A camera head is built on a flat plate that meets a robot's wrist edge-on. This part joins the plate's edge to the wrist's round flange.

Datum: centre of the flange face, y up.
- Flange to ISO 9409-1-50-4-M6, 63 mm across: four M6 threads on a 50 mm circle at 45°, a recess 31.5 mm wide and 6.2 mm deep, and a 6 mm dowel hole at y 25.
- Plate: 12 mm thick, level and centred on the axis. Its rear edge has two M5 threads, 12 mm deep, at x ±24.
- Camera: stands on the plate, centred, 64 mm wide and 60 mm high, its back 21 mm ahead of the flange face. Two M4 screws hold it, 32 mm apart along the axis, through 4.5 mm holes in the plate.
- Load: 4 kg, about 50 mm ahead of the flange.
- The head must return to the same aim after removal.
- 50 a year.

The ISO pattern is round and so is this part: a 66 × 10 mm disc turned from 6061-T6 bar, then drilled, and painted on its rim only. A coat of 0.06 mm would fill the spigot's play, and paint between the clamped faces would let the aim settle.

A 31.38 mm spigot, 5 mm long, centres it in the flange's recess and stops 1.2 mm short of the bottom, so the faces seat first. A 6 mm dowel, pressed into a reamed hole at y 25, sets the roll angle.

The plate goes on first. Its two M5 screws enter from the flange side, so their heads are countersunk to leave that face flat. The M6 screws then go in from the front. Their 10 mm heads sit at y ±17.7 and clear the plate's faces by 17.7 − 5 − 6 = 6.7 mm.

The camera's back is only 21 − 10 − 6 = 5 mm ahead of the upper two heads, too near for a key. So the camera goes on after these screws, and must come off before the head can. With its screws alone, that misses the need for the same aim: the M4 screws have 0.25 mm of play each way, which lets the camera turn by 0.5 / 32 = 0.016 rad, or 0.9°, to either side. The plate's designer is therefore asked for two 4 × 14 mm dowels, pressed 8 mm deep into the plate's top at x 34, 32 and 64 mm ahead of the flange face, so that they stand 6 mm proud. The camera's side is held against both while its screws are tightened. Even a speck of 0.05 mm at one dowel then turns it by only 0.05 / 32 = 0.0016 rad, or 0.09°. The model below draws only the adapter, not the plate.

The load's moment is 4 × 9.81 × 0.05 = 2 N m. With 10 mm of thickness, about 7 mm stays beneath the countersinks.

The model, in CadQuery:

```python
"""Head adapter."""

import cadquery as cq

SIDES = (-1, 1)
CLEAR = {3: 3.4, 4: 4.5, 5: 5.5, 6: 6.6, 8: 9.0}
SUNK_HEAD = 2.24  # ISO 10642, times the thread
SLIP = 0.04  # unit of play, off the diameter; the spigot has three
DOWEL_GRIP = 0.02  # a seat is reamed so much under its m6 pin
DOWEL = (6, 14)
TOOL_D = 63
TOOL_PCD = 50
TOOL_RECESS = 31.5
TOOL_BORE = 14
ADAPTER_T = 10

BORE_R = TOOL_BORE / 2
SPIGOT_R = (TOOL_RECESS - 3 * SLIP) / 2
ADAPTER_R = (TOOL_D + 3) / 2
ADAPTER_PROFILE = [
    (BORE_R, -5),
    (SPIGOT_R - 0.8, -5),
    (SPIGOT_R, -5 + 0.8),
    (SPIGOT_R, 0),
    (ADAPTER_R - 0.5, 0),
    (ADAPTER_R, 0.5),
    (ADAPTER_R, ADAPTER_T - 0.5),
    (ADAPTER_R - 0.5, ADAPTER_T),
    (BORE_R, ADAPTER_T),
]
TRAY_SCREWS = [(side * (TOOL_PCD / 2 - 1), 0) for side in SIDES]

top = cq.Workplane("XY", origin=(0, 0, ADAPTER_T))
underside = cq.Workplane("XY").workplane(invert=True)

adapter = (
    cq.Workplane("XZ")
    .polyline(ADAPTER_PROFILE)
    .close()
    .revolve(360, (0, 0, 0), (0, 1, 0))
    # tool screws and dowel
    .copyWorkplane(top)
    .polarArray(TOOL_PCD / 2, 45, 360, 4)
    .hole(CLEAR[6])
    .copyWorkplane(top)
    .pushPoints([(0, TOOL_PCD / 2)])
    .hole(DOWEL[0] - DOWEL_GRIP)
    # tray screws, sunk from below
    .copyWorkplane(underside)
    .pushPoints(TRAY_SCREWS)
    .cskHole(CLEAR[5], SUNK_HEAD * 5 + 0.4, 90)
)

result = adapter
```
